- The flat bed of an A4 plotter: paper is taped to it and a pen draws on it. It also sets the height of two uprights.
- Datum: middle of the front edge; x to the right, y to the rear.
- Two rails below, 20 mm wide and 320 mm long, centred at x = ±195. M3 nuts at y = 10, 100, 220 and 310.
- Uprights, 4 mm thick, stand against the side edges at x = ±205. Each hangs on the bed at y = 251 and 305, through slots 15 x 2.7 mm.
- Circuit board below: four M3 screws at x = -88 ±32.5, y = 280 ±35. Its sockets face the rear at x = -88.
- Push button for a 16 mm panel hole at x = -144, y = 282.
- Loads: a 20 N hand anywhere. The pen follows 2 mm of sag. An upright may put 25 N m on its two supports.
- Nothing may stand above the surface in the paper area.
- Keep it light. 2,000 a year.

The sheet spans 370 mm between the rails. In 2.5 mm aluminium 5052-H32, 20 N in the middle gives about 0.7 mm of sag. Halfway along the front edge, which nothing supports between the rails, it gives about 1.7 mm, still inside the pen's 2 mm but with little to spare. Steel would be stiffer but nearly three times as heavy.

Countersinks 6.8 mm across bury the M3 heads. They are 1.7 mm deep and leave a 0.8 mm land, which a thinner sheet wouldn't.

Each side edge has two tabs, 10 mm wide and 4 mm long, that fill the upright's thickness. If they took the whole 25 N m, each would carry 25/0.054 = 463 N, or 19 MPa in shear.

One laser cut makes the outline, the tabs, a 15 x 16 mm notch over the board's sockets and the 16.2 mm button hole. Sixty engraved ticks at 5 mm along the front help to place the sheet. Black anodising follows.

The part in CadQuery (millimetres):

```python
"""Bed."""

import cadquery as cq


def grid(xs, ys):
    return [(x, y) for y in ys for x in xs]


def both(size, middle=0):
    return middle - size, middle + size


def shifted(points, dx=0, dy=0):
    return [(x + dx, y + dy) for x, y in points]


CELL = 20
CLEAR = {3: 3.4, 4: 4.5, 5: 5.5}  # ISO 273 clearance holes
SINK_D = 6.8  # for ISO 10642 M3
BED_W, BED_D, BED_T = 410, 320, 2.5
RAIL_X = (BED_W - CELL) / 2
BED_SCREWS = grid(both(RAIL_X), both(150, BED_D / 2) + both(60, BED_D / 2))
RULE_ZERO, RULE_Y, TICK_PITCH, TICKS = 95, 2, 5, 60
TICK_L, TICK_W, TICK_DEPTH = 4, 0.6, 0.3
BUTTON_AT, BUTTON_D = (-144, 282), 16  # panel switch, M16 x 1
NOTCH_W, NOTCH_L = 15, 16
BOARD_X, BOARD_HOLES = -88, grid(both(32.5), both(35))
BOARD_L = 80
BOARD_Y = BED_D - BOARD_L / 2
BOARD_SCREWS = shifted(BOARD_HOLES, BOARD_X, BOARD_Y)
BEAM_Y = 278
UPRIGHT_T = 4
BED_TABS = both(27)
BED_TAB_W = 10

tabs = (
    cq.Workplane("XY")
    .pushPoints(shifted(grid([0], BED_TABS), dy=BEAM_Y))
    .rect(BED_W + 2 * UPRIGHT_T, BED_TAB_W)
    .extrude(BED_T)
)
notch = cq.Workplane("XY").center(BOARD_X, BED_D).rect(NOTCH_W, 2 * NOTCH_L).extrude(BED_T)

bed = (
    cq.Workplane("XY")
    .box(BED_W, BED_D, BED_T, centered=(True, False, False))
    .union(tabs)
    .cut(notch)
    .edges("|Z")
    .fillet(1)
)
bed = (
    bed.faces(">Z")
    .workplane(origin=(0, 0, BED_T))
    .pushPoints([BUTTON_AT])
    .hole(BUTTON_D + 0.2)
)
bed = (
    bed.faces(">Z")
    .workplane(origin=(0, 0, BED_T))
    .pushPoints(BED_SCREWS + BOARD_SCREWS)
    .cskHole(CLEAR[3], SINK_D, 90)
)
bed = (
    bed.faces(">Z")
    .workplane(origin=(0, 0, BED_T))
    .pushPoints([(RULE_ZERO - k * TICK_PITCH, RULE_Y + TICK_L / 2) for k in range(TICKS)])
    .rect(TICK_W, TICK_L)
    .cutBlind(-TICK_DEPTH)
)

result = bed
```
